This part holds the steering bearing housing of a ride-on glazing robot, an upright steel tube 60 mm in diameter, to the underside of the deck. Measured from the steering axis, the 10 mm deck has four M10 threads on a grid 124 mm across by 46 mm fore and aft, and two 6 mm locating pin holes 62 mm to either side; a brake bar passes 40 mm behind the axis, and a brake ring lies 19 mm below the deck. The rear wheels push up with 5.1 kN and drag with up to 1.5 kN at the floor, 290 mm below the deck, in wet and dust; 120 are needed a year.

The upward load goes straight into the deck, so the screws mainly resist the drag: 1.5 kN × 0.29 m = 435 N m. Prying about the flange's edge, 61 mm from the far pair, that is 3.6 kN a screw, easy for M10. A flat plate does it, laser-cut from S355, which welds well to the tube.

It measures 156 × 76 mm. The 76 is as deep as the brake bar lets it be, with 2 mm left. At 10 mm thick, plus a 5.5 mm button head, it stays 3.5 mm above the brake ring. The centre hole is 60.3 mm, so the tube slips in for welding. The screw holes are 11 mm wide; two 6 mm pins set the position and take the shear. Corners are rounded to 12 mm.

The model, in build123d:

```python
"""Housing flange."""

from build123d import *

CUT_PLAY = 0.3  # a bar in a laser-cut hole
CLEAR = {3: 3.2, 4: 4.5, 5: 5.5, 6: 6.6, 8: 9, 10: 11, 12: 13}
PEG_D = 6
HOUSING_D = 60
HOUSING_FLANGE, HOUSING_FLANGE_T, HOUSING_SCREWS = (156, 76), 10, (124, 46)
RIGHT = (1, 0, 0)
SIDES = (-1, 1)


def in_line(apart, way=RIGHT):
    return [(side * apart / 2 * way[0], side * apart / 2 * way[1]) for side in SIDES]


HOUSING_PEG_SPOTS = in_line(HOUSING_SCREWS[0])

with BuildPart() as flange:
    with BuildSketch():
        RectangleRounded(*HOUSING_FLANGE, 12)
        Circle((HOUSING_D + CUT_PLAY) / 2, mode=Mode.SUBTRACT)
        with GridLocations(*HOUSING_SCREWS, 2, 2):
            Circle(CLEAR[10] / 2, mode=Mode.SUBTRACT)
    extrude(amount=HOUSING_FLANGE_T)
    with Locations(*HOUSING_PEG_SPOTS):
        Hole(PEG_D / 2)

result = flange.part
```
